Marketing wants a coloured accent on the gantry columns of our cutting table, one on the front-facing side of each, left and right. It only has to look right and stay on.

The side is flat painted steel. Measure u inward from the column's outer face and h up from its lower edge. A motor hood covers u = 0 to 18 between h = 25 and 252. The side's inner edge is at u = 110 up to h = 232, slopes to u = 78 at h = 269, then to u = 60 at h = 380. Keep clear of the hood and of that edge. Operators brush past it. 240 a year.

The accent is a band about 21 wide that follows the column's own shape. It rises straight from h = 65 beside the hood, at u = 50 to 71, then leans outward above the hood and ends at h = 357 with u = 14 to 35. That keeps it 32 from the hood and about 7 from the sloping edge at the closest place.

ABS sheet 3 mm thick stands out enough to read as a separate piece, and it takes paint well. It is laser-cut, which needs no tool, and sprayed in the accent colour. There are no holes: it carries nothing, so glue on the flat back holds it.

Left and right are mirror images, but a flat piece with square edges can be turned over, so one outline serves both. The two bends have 10 mm radii, and the outer corners are eased where sleeves would catch.

The part in FreeCAD (millimetres):

```python
"""Column trim. Drawn in the machine's coordinates: x = 1060 - u and y = 683 + h, with u and h as in the brief."""

import FreeCAD as App
import Part
from FreeCAD import Vector

BADGE_T = 3
COLUMN_TRIM = [(989, 748, 3), (1010, 748, 3), (1010, 945, 10), (1046, 1040, 3), (1025, 1040, 3), (989, 950, 10)]


def prism(corners, length):
    """Extrudes an outline; a corner's third number is its radius."""
    points = [Vector(c[0], c[1], 0) for c in corners]
    outline = Part.makePolygon(points + points[:1])
    solid = Part.Face(outline).extrude(Vector(0, 0, length))
    for x, y, radius in corners:
        middle = Vector(x, y, length / 2)
        edges = [e for e in solid.Edges if e.CenterOfMass.distanceToPoint(middle) < 0.001]
        solid = solid.makeFillet(radius, edges)
    return solid


corners = COLUMN_TRIM
thickness = BADGE_T

result = prism(corners, thickness)
Part.show(result)
```
